- Covers the open end of a robot joint, over its electronics. It is removed for every repair and takes the knocks.
- Housing end: Ø116 outside, Ø108 bore, four M3 threads on Ø106 at 45° to the main axes, in Ø9 bosses that stand into the bore, flush with the end.
- Between them lies a foam gasket 1 mm thick, with Ø6 holes at the screws. It seals when squeezed to about 0.65.
- Screws: M3 × 8 button heads, 5.7 across and 1.65 high, which must not stand proud.
- Plugs and wires inside begin about 2 mm below the housing's end near the middle.
- People work beside it: no sharp edges.
- Need: 6,000 a year.

At 6,000 a year a mould pays, and a scuffed plastic cover is cheap to replace. PC-ABS is tough enough for knocks.

The disc is 3.5 thick at the rim, so a head can sink 1.75 and lie 0.1 below the surface. Inside the 10 mm rim the face is dished by 0.8, which leaves 2.7 there. The outer edge has a 2 mm radius.

Screws alone would crush the foam unevenly. A pad round each hole, Ø5.6 and 0.65 high, seats on the housing and sets the gap. Four lips, 2.5 deep and 50° long, centre the cap in the bore with 0.5 of play. They stand between the screws, clear of the housing's bosses, and taper so that they leave the mould.

The part in build123d (millimetres):

```python
"""Large cap, outer face up. z = 0 is the disc's underside, 0.65 above the housing's end."""

import math
from types import SimpleNamespace
from build123d import *

CLEARANCE_HOLE = {2: 2.4, 2.5: 2.9, 3: 3.4, 4: 4.5, 8: 9}
BUTTON_HEAD = {2.5: (4.7, 1.4, 1.5), 3: (5.7, 1.65, 2), 4: (7.6, 2.2, 2.5)}  # ISO 7380: head, height, key
LEAD_IN = 0.5  # chamfer on bores and spigots
JOINT_SIZES = dict(
    name=("Large", "Small"),
    # housing
    barrel=(116, 78),
    port_d=(115.6, 77.6),
    cross=(72, 55),  # seam to the port's axis
    port=(65, 47),  # axis to the port's face
    length=(134, 98),  # seam to the cap
    blend=(5, 5),
    wall=(4, 3.7),
    port_wall=(5, 4.5),
    port_plate=(12, 9),
    skirt_bore=(111.6, 72.6),
    shelf_t=(7, 4),  # inner flange that carries the drive
    shelf_pcd=(100, 63),
    shelf_n=(12, 8),
    shelf_angle=(24, 12.5),
    shelf_dowel=(4, 3),  # lets the drive into its housing one way only
    shelf_dowel_hole=(4.5, 3.2),  # drilled down beside the skirt, by a drill stout enough for that reach
    shelf_dowel_depth=(4.5, 7),  # blind in the large housing, to keep that drill short
    shelf_dowel_pcd=(101, 63),  # in the middle of the gear plate's rim
    shelf_dowel_length=(16, 12),
    shelf_dowel_angle=(136, 159),
    shelf_screw=(20, 12),
    shelf_notch=(10, 8),  # two of them let the leads of motor and brake through as the drive slides in
    lead_angle=(98, 80),
    # cap
    cap_t=(3.5, 3),
    cap_rim=(10, 8),
    cap_edge=(2, 1.5),
    cap_pcd=(106, 69),
    cap_screw=(8, 6),
    cap_stop=(5.6, 4.6),  # pads round the screws set the gasket's squeeze
    cap_boss=(9, 7),
    cap_boss_h=(12, 10),
    # face between a joint and the next link
    m=(4, 3),  # main screws
    m_small=(3, 2.5),  # screws of cap, brake and board
    face_pcd=(102, 64),
    face_n=(12, 8),
    face_grip=(7, 5),  # thread that the screws take up
    pilot=(86, 48),
    dowel_angle=(90, 80),
    dowel_length=(10, 8),
    dowel_in=(5.5, 4.5),
    # output flange and cable tube
    flange_t=(6, 4.5),
    register=(2.2, 1.6),  # height of the spigot that centres the reducer
    seam_seal=((110, 113, 3), (70, 74, 2.5)),
    hub=(50, 29),
    tube=(17, 10),
    tube_bore=(14.5, 8.5),
    # hat-type strain wave reducer, sizes 25 and 14
    gear_size=(25, 14),
    gear_od=(110, 70),
    gear_l=(34, 23.5),
    ring_l=(22, 15.5),  # brim and outer race
    brim=(3.3, 2.5),
    brim_bore=(90, 54),
    race=(86, 52),  # rollers' circle
    teeth_d=(63.5, 35.6),
    spline_od=(85, 50),
    spline_pcd=(77, 44),
    spline_screw=(12, 8),
    cam_l=(9, 7),
    cam_bore=(35, 16.5),
    cam_pcd=(42.5, 21.4),
    cam_m=(3, 2),
    cam_screw=(12, 8),
    cord=(1, 0.8),  # O-rings that keep the grease in, and their bores
    brim_ring=(92, 56),
    spline_ring=(67, 37),
    # gear plate
    plate_t=(7.5, 5.5),
    recess=(4, 3),  # depth of its two recesses
    seal=((50, 62, 5), (26, 34, 4)),
    key_hole=(5, 3.4),  # one for each output screw, up to the cap, so that a joint comes off whole
    key_angle=(8, 35),
    tie_m=(3, 2),  # screws that tie the motor housing to the gear plate
    tie_screw=(12, 8),
    tie_free=(4, 2),  # their threads start so far down in the plate, which leaves them a length to stretch
    tie_angle=(16, 24),
    # frameless motor and its housing
    stator=(85, 50),
    stack=(20, 10),
    end_turn=(6, 4),
    stator_rim=(2.2, 1.6),
    rotor=(56, 30),
    rotor_bore=(40, 22),
    magnet_over=(2, 1.5),
    rotor_ring=(3, 2),
    motor_od=(92, 56),
    motor_flange_t=(4.5, 3.5),
    end_wall=(3.5, 3),  # between the ribs
    end_rib=(7, 6),
    bearing=((30, 42, 7, 36), (15, 24, 5, 17.9)),  # bore, outside, width, outside of the inner ring
    rear_bearing=((30, 42, 7, 36), (20, 27, 4, 22.6)),
    tube_bearing=((17, 23, 4, 19.6), (10, 15, 4, 12.4)),
    spring_t=(1.5, 1.2),  # as fitted; free, it is twice as high
    groove_w=(0.8, 0.6),  # of the retaining rings that fix the rear bearing
    groove_depth=(0.5, 0.4),
    ring_wall=(2, 1.4),
    shaft_bore=(21.5, 11),
    tail_bore=(21.5, 13.5),
    tail=(29, 19),
    flats=(27, 17.5),
    # brake, encoders and board
    brake_od=(80, 55),
    brake_l=(14, 11),
    brake_pcd=(72, 49),
    brake_screw=(20, 16),
    brake_hub=(36, 24),
    brake_hub_l=(7, 5),
    motor_ring=(56, 42),
    motor_ring_bore=(46, 34),
    output_ring=(35, 30),
    output_track=(13.48, 11.24),  # radius between its master and its nonius track
    pillar=(14, 14),
    pillar_af=(5.5, 5),
    board_d=(92, 61),
    board_hole=(13.5, 9),
    rim_plug=(43, 27.5),  # axis to the mouths of the plugs at the rim
    centre_plug=(18, 12),
    clip_r=(50.5, 32.5),  # axis to the wires that run down to the port
    wire_bend=(7.5, 5.5),
    bundle=(4.4, 3.9),  # over the six wires of the bus
    bus_wire=(2.2, 1.5),
    phase_wire=(1.8, 1.3),
    lead_hole=(7, 5),
    lead_bush=(5.8, 4.2),  # its bore
)
GASKET_SET = 0.65
CAP_DISH, CAP_LIP, CAP_LIP_H, CAP_LIP_ARC = 0.8, 1.5, 2.5, 50
CAP_SCREWS, CAP_ANGLE = 4, 45
TIE_SUNK = 0.3  # the tie screws' heads lie below the face that seats on the shelf
LAND = 1.5
TUBE_BEARING_SUNK = 5  # below the end of the rotor shaft, clear of the set screw
SENSOR_GAP = 1.4
RING_T = 2
RING_HUB = 4.5
RING_LIP = 1
BUS_PLUG = SimpleNamespace(w=14, h=6, l=12, power=(-4.5, -1.2), signal=((2.2, 1.1), (2.2, -1.1), (4.4, 1.1), (4.4, -1.1)))
WRIST_PLUG = SimpleNamespace(w=8.5, h=6, l=10, power=(), signal=((-2.2, 1.1), (-2.2, -1.1), (0, 1.1), (0, -1.1), (2.2, 1.1), (2.2, -1.1)))


def joint(column):
    """One size of joint, with the levels of its stack from the seam to the board."""
    s = SimpleNamespace(**{key: pair[column] for key, pair in JOINT_SIZES.items()})
    s.room = s.barrel - 2 * s.wall
    s.face_angle = 180 / s.face_n
    s.centre_connector = WRIST_PLUG if column else BUS_PLUG
    s.face_screw = s.flange_t + s.ring_l + s.face_grip
    s.z_ring = s.flange_t + s.ring_l
    s.z_spline = s.flange_t + s.gear_l
    s.z_cam = s.z_spline - s.cam_l
    s.z_front = s.z_cam - 1 - s.bearing[2]  # front bearing
    s.z_spring = s.z_front - s.spring_t
    s.z_tube = s.flange_t / 2 + 1
    s.z_relief = s.z_spline + LEAD_IN  # under the gear plate's rim the output screws have room to back out
    s.z_floor = s.z_spline + s.plate_t
    s.z_plate = s.z_floor + s.recess
    s.z_shelf = s.z_plate + s.motor_flange_t
    s.tie_counterbore = s.tie_m + TIE_SUNK
    s.z_stack = s.z_floor + 1 + s.end_turn
    s.z_rotor = s.z_stack - s.magnet_over
    s.z_rotor_end = s.z_stack + s.stack + s.magnet_over
    s.z_leads = s.z_stack + s.stack + (s.end_turn + 1.5) / 2
    s.z_roof = s.z_stack + s.stack + s.end_turn + 1.5
    s.z_rear = s.z_roof + LAND + s.groove_w  # rear bearing
    s.z_lip = s.z_rear + s.rear_bearing[2]
    s.z_brake = s.z_lip + LAND
    s.z_hub = s.z_brake + 0.5
    s.z_pillar = s.z_brake + s.brake_l
    s.z_board = s.z_pillar + s.pillar
    s.z_rings = s.z_board - SENSOR_GAP
    s.z_ring_hub = s.z_rings - RING_T - RING_HUB
    s.z_tail = s.z_ring_hub - 0.5 - RING_LIP
    s.z_tube_bearing = s.z_tail - TUBE_BEARING_SUNK - s.tube_bearing[2]
    s.z_cap = s.length + GASKET_SET
    s.cap_seat = s.cap_t - BUTTON_HEAD[s.m_small][1] - 0.1
    return s


LARGE = joint(0)
DOWN = (Align.CENTER, Align.CENTER, Align.MAX)


def chamfered(corners):
    """Points (r, z) of a half section from its corners (r, z) or (r, z, chamfer)."""
    points = []
    for k, (r, z, *size) in enumerate(corners):
        for near in (corners[k - 1], corners[(k + 1) % len(corners)]) if size else ():
            share = size[0] / math.dist((r, z), near[:2])
            points.append((r + (near[0] - r) * share, z + (near[1] - z) * share))
        if not size:
            points.append((r, z))
    return points


def half_section(corners):
    return Plane.XZ * Face(Wire.make_polygon([(r, z, 0) for r, z in chamfered(corners)]))


def polar(r, angle):
    return r * math.cos(math.radians(angle)), r * math.sin(math.radians(angle))


def circle_of(pcd, count, start=0, z=0):
    """Places on a bolt circle."""
    return [Pos(*polar(pcd / 2, start + 360 * k / count), z) for k in range(count)]


def drill(places, d, depth):
    with Locations(*places):
        Cylinder(d / 2, depth, align=DOWN, mode=Mode.SUBTRACT)


def cap_holes(s, z):
    return circle_of(s.cap_pcd, CAP_SCREWS, CAP_ANGLE, z)


L = LARGE
s = L

rim = s.barrel / 2 - s.cap_rim
lip = s.room / 2 - 0.5
with BuildPart() as cap:
    revolve(half_section([(0, 0), (s.barrel / 2, 0), (s.barrel / 2 - 0.1, s.cap_t), (rim, s.cap_t), (rim - CAP_DISH, s.cap_t - CAP_DISH), (0, s.cap_t - CAP_DISH)]), Axis.Z)
    fillet(cap.edges().filter_by(GeomType.CIRCLE).group_by(Axis.Z)[-1].sort_by(SortBy.RADIUS)[-1], s.cap_edge)
    for k in range(CAP_SCREWS):  # lips between the screws centre the cap
        section = half_section([(lip - CAP_LIP, 0), (lip - CAP_LIP + 0.1, -CAP_LIP_H), (lip - 0.3, -CAP_LIP_H), (lip, 0)])
        revolve(section.rotate(Axis.Z, 360 * k / CAP_SCREWS - CAP_LIP_ARC / 2), Axis.Z, CAP_LIP_ARC)
    with Locations(*cap_holes(s, 0)):
        Cylinder(s.cap_stop / 2, GASKET_SET, align=DOWN)
    drill(cap_holes(s, s.cap_t), BUTTON_HEAD[s.m_small][0] + 0.4, s.cap_t - s.cap_seat)
    drill(cap_holes(s, s.cap_t), CLEARANCE_HOLE[s.m_small], s.cap_t + GASKET_SET)

result = cap.part
```
